A survey boat is driven by two air propellers, one at each upper corner of a tubular stern frame. This part joins a motor to its corner. One design should serve port and starboard.

Datum: the motor's axis, seen from behind.

- Motor: 35 mm in diameter, with four M3 threads in its base, 19 mm apart vertically and 25 mm apart across. A shaft end with a 9 mm clip projects 2.5 mm from the base. Four 6 mm holes in the base let in cooling air; they lie on a 24 mm circle, at 45° to the vertical.
- Frame: two bosses, 12 mm in diameter with M4 inserts, in one plane. One lies 23 mm straight below the axis, the other 5 mm above it and 28 mm towards the boat's middle.
- Load: 15 N of thrust, forward or aft, and 0.27 N m of torque.
- Outdoors in spray and sun.
- 120 a year.

All the interfaces lie in two parallel planes, so a flat plate is enough. It is laser-cut from 6 mm 6061-T6, drilled in a jig, tumbled and anodised black.

A 38 mm disc backs the whole motor, and two ears, 14 mm wide, reach the bosses. Their roots are rounded by 4.5 mm. A 12 mm hole in the middle clears the shaft's end and its clip.

With the middle hole alone, the disc would cover all four air holes in the motor's base and stop the cooling air that should enter there. Four 6 mm holes therefore match them, on a 24 mm circle at 45° to the vertical; they leave 3 mm of metal to the middle hole.

The axis lies 16.3 mm from the line between the bosses. Even if one ear took all of that moment at its screw hole, the stress would be 15 × 16.3 ÷ 57 mm³ = 4 MPa.

The motor's hole pattern is symmetrical and the plate is flat on both faces. Turned over, the same part fits the other side.

The model, in OpenSCAD:

```openscad
// Motor mount. z is the motor's axis, x points down and y towards the boat's middle; one ear reaches down to the frame's post, the other in to its crossbar. The holes are those of a 35 mm outrunner: M3, 19 by 25, and four for its cooling air.

$fn = 96;

EAR_AT = 28;
EAR_R = 7;
MOTOR_DROP = 5;
MOUNT_R = 19;
MOUNT_T = 6;
MOUNT_BORE = 12;
MOUNT_ROOT_R = 4.5;
MOTOR_HOLES = [[-9.5, 0], [9.5, 0], [0, -12.5], [0, 12.5]];
AIR_PCD = 24;  // as in the motor's base
AIR_HOLE_D = 6;
M3_CLEAR = 3.4;
M4_CLEAR = 4.5;
MOUNT_EARS = [[EAR_AT - MOTOR_DROP, 0], [-MOTOR_DROP, EAR_AT]];

module plan() {
    // fillets where the ears meet the disc
    offset(r = -MOUNT_ROOT_R) offset(delta = MOUNT_ROOT_R) {
        circle(MOUNT_R);
        for (ear = MOUNT_EARS)
            hull() {
                circle(EAR_R);
                translate(ear) circle(EAR_R);
            }
    }
}

module mount() {
    linear_extrude(MOUNT_T)
        difference() {
            plan();
            circle(d = MOUNT_BORE);
            for (ear = MOUNT_EARS)
                translate(ear) circle(d = M4_CLEAR);
            for (hole = MOTOR_HOLES)
                translate(hole) circle(d = M3_CLEAR);
            for (a = [45 : 90 : 315])
                rotate(a) translate([AIR_PCD / 2, 0]) circle(d = AIR_HOLE_D);
        }
}

mount();
```
